- Job: closes the gear side of a micro servo and holds the upper bearings of three shafts.
- Datum: joint face z = 0, x along a 22 × 8.5 mm body with round ends. The arm turns just above z = 5.6.
- Output, x −6.75: ball bearing 7 × 2, top at z 5.3, sliding fit. A 4.8 mm shaft shoulder passes up through the case; the spline above it is 4.9 mm across and goes through the same hole as the case is fitted. About 75 N sideways at stall with a 10 mm arm, plus pulls on the arm.
- Slow arbor, x −1.95: bush 1.8 × 1.7, lower face at 3.18, pressed.
- Fast arbor, x 2.55: jewel 2 × 1.1, lower face at 3.3, pressed.
- Largest wheel: 7.53 across, top at 3.2, on the output axis.
- Layer below: locating collar and rim 7.66 wide, up to 1.5 high; M1 threads at (±10.6, ±3.35).
- Every gram counts. 10,000 needed yearly.

The three seats set the gear centres, so I mill this from 6061-T6 and hold the seats to H7 within 0.02 mm. The room is 7.7 mm wide: 0.02 mm a side over the collar and rim, with 0.4 mm walls.

The ceiling stays at 3.3 only where bearings need metal. Elsewhere pockets go up to 5.1 and leave a 0.5 mm roof: one over the motor end and one along each side wall. A rib remains between them for the bush and the jewel.

The bearing's seat is 7.01 mm, with 0.75 mm of wall outside it. It ends in a 0.3 mm lip that takes a pull on the arm. The 5.1 mm hole in that lip clears the shoulder by 0.15 mm and the spline by 0.1 mm a side. Each seat has a chamfered mouth, so bearing, bush and jewel start straight.

Four ears, 0.6 mm thick, carry the screws and blend into the round ends.

The model, in CadQuery:

```python
"""Top case."""

import math
import cadquery as cq

LENGTH = 22
WIDTH = 8.5
END_X = (LENGTH - WIDTH) / 2  # centres of the round ends
TOP_H = 5.6
TOP_EDGE_R = 0.4
WALL = 0.4
ROOM_W = WIDTH - 2 * WALL
CORNER_R = 1.05  # inside corners, for a 2 mm cutter
LEAD_IN = 0.2
SMALL_LEAD_IN = 0.1  # where the wall leaves no room for more
EAR_T = 0.6
EAR_R = 0.9
SCREW_CLEAR = 1.1
TOP_SCREW_X = 10.6
TOP_SCREW_Y = WIDTH / 2 - EAR_R
TOP_SCREWS = [(sx * TOP_SCREW_X, sy * TOP_SCREW_Y) for sx in (-1, 1) for sy in (-1, 1)]
MODULE = 0.3
STAGES = [(7, 22), (7, 23), (7, 23), (7, 23), (8, 24)]  # pinion and wheel teeth, from the motor on
TIGHT = 0.02  # interference of the thin wheels, jewels and bushes
FACES = [0.4, 0.4, 0.5, 0.9, 1.9]  # wheel widths, from the motor on
WHEEL_GAP = 0.25  # outlasts the end play and tilt of two gears
END_PLAY = 0.05  # of the output and the rotor
GEAR_PLAY = 0.03  # at each thrust face on an arbor
CENTRES = [MODULE * (pinion + wheel) / 2 for pinion, wheel in STAGES]
OUTPUT_X = -END_X
SLOW_X = OUTPUT_X + CENTRES[4]  # arbor of gear 4, on whose shank gear 2 runs
FAST_X = SLOW_X + CENTRES[3]  # arbor of gear 3, on whose shank gear 1 runs
BEARING_D = 7
BEARING_W = 2
BEARING_SEAT_D = BEARING_D + 0.01  # H7 once anodised
BEARING_LIP = 0.3
HUB_H = 0.1
BEARING_TOP_Z = TOP_H - BEARING_LIP
BEARING_Z = BEARING_TOP_Z - BEARING_W
CEILING_Z = BEARING_Z
HOLLOW_X = 4.1  # lightening pocket over the motor
HOLLOW_Z = TOP_H - 0.5
HOLLOW_R = 2.1
SIDE_HOLLOW_W = 2.2  # it runs on along both walls, and leaves a rib for the upper pivots
SIDE_HOLLOW_X = (-2.3, 6.5)
OUTPUT_WHEEL_TOP = BEARING_Z - HUB_H
WHEEL_Z = [OUTPUT_WHEEL_TOP - sum(FACES[k:]) - WHEEL_GAP * (4 - k) for k in range(5)]
FOURTH_PINION_L = OUTPUT_WHEEL_TOP - END_PLAY - WHEEL_Z[3]
PIVOT_BUSH_D = 1.8
PIVOT_BUSH_SEAT_D = PIVOT_BUSH_D - TIGHT
PIVOT_BUSH_L = 1.7
UPPER_BUSH_Z = WHEEL_Z[3] + FOURTH_PINION_L + GEAR_PLAY
JEWEL_D = 2
JEWEL_SEAT_D = JEWEL_D - TIGHT
JEWEL_H = 1.1
UPPER_JEWEL_Z = CEILING_Z
SPLINE_HOLE = 5.1  # in the top case


def stadium(width, x0=-END_X, x1=END_X, y=0):
    return cq.Workplane("XY").center((x0 + x1) / 2, y).slot2D(x1 - x0 + width, width)


def d_shape(width, end_x, corner_r, centre_x):
    """Round about centre_x, square at end_x."""
    half = width / 2
    return (
        cq.Workplane("XY")
        .moveTo(centre_x, half)
        .threePointArc((centre_x + half, 0), (centre_x, -half))
        .lineTo(end_x + corner_r, -half)
        .radiusArc((end_x, -half + corner_r), corner_r)
        .lineTo(end_x, half - corner_r)
        .radiusArc((end_x + corner_r, half), corner_r)
        .close()
    )


def ear_plate():
    """The top case's foot: a lobe round each screw, blended into the round ends."""
    span = math.hypot(TOP_SCREW_X - END_X, TOP_SCREW_Y)
    to_end, to_ear = WIDTH / 2 + CORNER_R, EAR_R + CORNER_R
    turn = math.atan2(TOP_SCREW_Y, TOP_SCREW_X - END_X) - math.acos((span**2 + to_end**2 - to_ear**2) / (2 * span * to_end))
    blend = (END_X + to_end * math.cos(turn), to_end * math.sin(turn))
    on_end = (END_X + WIDTH / 2 * math.cos(turn), WIDTH / 2 * math.sin(turn))
    on_ear = (
        blend[0] + (TOP_SCREW_X - blend[0]) * CORNER_R / to_ear,
        blend[1] + (TOP_SCREW_Y - blend[1]) * CORNER_R / to_ear,
    )
    quarter = (
        cq.Workplane("XY")
        .lineTo(on_end[0], 0)
        .lineTo(*on_end)
        .radiusArc(on_ear, CORNER_R)
        .radiusArc((TOP_SCREW_X, WIDTH / 2), -EAR_R)
        .lineTo(0, WIDTH / 2)
        .close()
        .extrude(EAR_T)
    )
    return quarter.mirror("YZ", union=True).mirror("XZ", union=True)


def bore(x, diameter, top_z):
    return cq.Workplane("XY").center(x, 0).circle(diameter / 2).extrude(top_z)


hollows = [d_shape(ROOM_W, HOLLOW_X, HOLLOW_R, END_X)]
hollows += [stadium(SIDE_HOLLOW_W, *SIDE_HOLLOW_X, y=side * (ROOM_W - SIDE_HOLLOW_W) / 2) for side in (-1, 1)]

case = stadium(WIDTH).extrude(TOP_H).faces(">Z").edges().fillet(TOP_EDGE_R)
case = case.union(ear_plate())
case = case.cut(stadium(ROOM_W).extrude(CEILING_Z))  # gear room
for hollow in hollows:
    case = case.cut(hollow.extrude(HOLLOW_Z))
case = (
    case.cut(bore(OUTPUT_X, BEARING_SEAT_D, BEARING_TOP_Z))  # for the MR74
    .cut(bore(OUTPUT_X, SPLINE_HOLE, TOP_H))
    .cut(bore(SLOW_X, PIVOT_BUSH_SEAT_D, UPPER_BUSH_Z + PIVOT_BUSH_L))
    .cut(bore(FAST_X, JEWEL_SEAT_D, UPPER_JEWEL_Z + JEWEL_H))
    .cut(cq.Workplane("XY").pushPoints(TOP_SCREWS).circle(SCREW_CLEAR / 2).extrude(EAR_T))
)
for x, size in ((OUTPUT_X, LEAD_IN), (SLOW_X, SMALL_LEAD_IN), (FAST_X, LEAD_IN)):
    case = case.edges(cq.selectors.NearestToPointSelector((x, 0, CEILING_Z))).chamfer(size)

result = case
```
